Please design the short arm that holds a model car's mirror beside its windscreen frame. Two arms, 31 mm apart in height, carry each mirror; with four per model we need 200 a year.

Frame and mirror are 2 mm sheets in one plane with a 6 mm gap. Datum: the frame's side edge, front face. The frame has a slot 3.5 mm inside that edge, and the mirror has one 9.5 mm outside it. Both are 3 mm wide and 2.5 mm high. The arm lies on the front of both sheets. Behind the frame's slot sits a clear pane, so nothing may come through. The window opening begins 7.5 mm inside the edge.

Worst load: a knock toward the rear puts 2.7 N on one arm, 23 mm outside the frame's edge. The front is in full view.

The slots are 13 mm apart, so this is a bar with two pegs at that pitch. Pegs of 2.5 × 2 mm have 0.5 mm play in the slots to place the mirror, and glue fixes it. They are 1.7 mm long, so they stay inside the 2 mm sheet and clear of the pane. Their tips are chamfered.

A length of 17 mm gives 5.5 mm of glued overlap on each sheet and ends 2 mm short of the window.

The knock sets the depth. 2.7 × 23 = 62 N mm bends the bar at the frame's edge. With 3 mm of height and 3.2 mm of depth the section modulus is 5.1 mm³ and the stress 12 MPa, easy for PETG along its layers. I therefore print it solid on its front face with the pegs up, which also gives the visible side the smooth first layer.

CAD program (CadQuery, mm):

```python
"""Mirror stalk. x = 0 is the middle of the gap, 3 mm outside the frame's edge; z = 0 is the sheets' front face, and +z points to the front."""

import cadquery as cq

CORNER_R = 0.5
EASE = 0.3
STALK_L = 17
STALK_W = 3
STALK_T = 3.2  # deep enough for a knock on the mirror
PEG_L, PEG_W, PEG_H, PEG_PITCH = 2.5, 2, 1.7, 13

pegs = (
    cq.Workplane("XY")
    .rarray(PEG_PITCH, 1, 2, 1)
    .rect(PEG_L, PEG_W)
    .extrude(-PEG_H)
)

stalk = (
    cq.Workplane("XY")
    .rect(STALK_L, STALK_W)
    .extrude(STALK_T)
    .edges("|Z")
    .fillet(CORNER_R)
    .union(pegs)
    .faces("<Z")
    .edges()
    .chamfer(EASE)
)

result = stalk
```
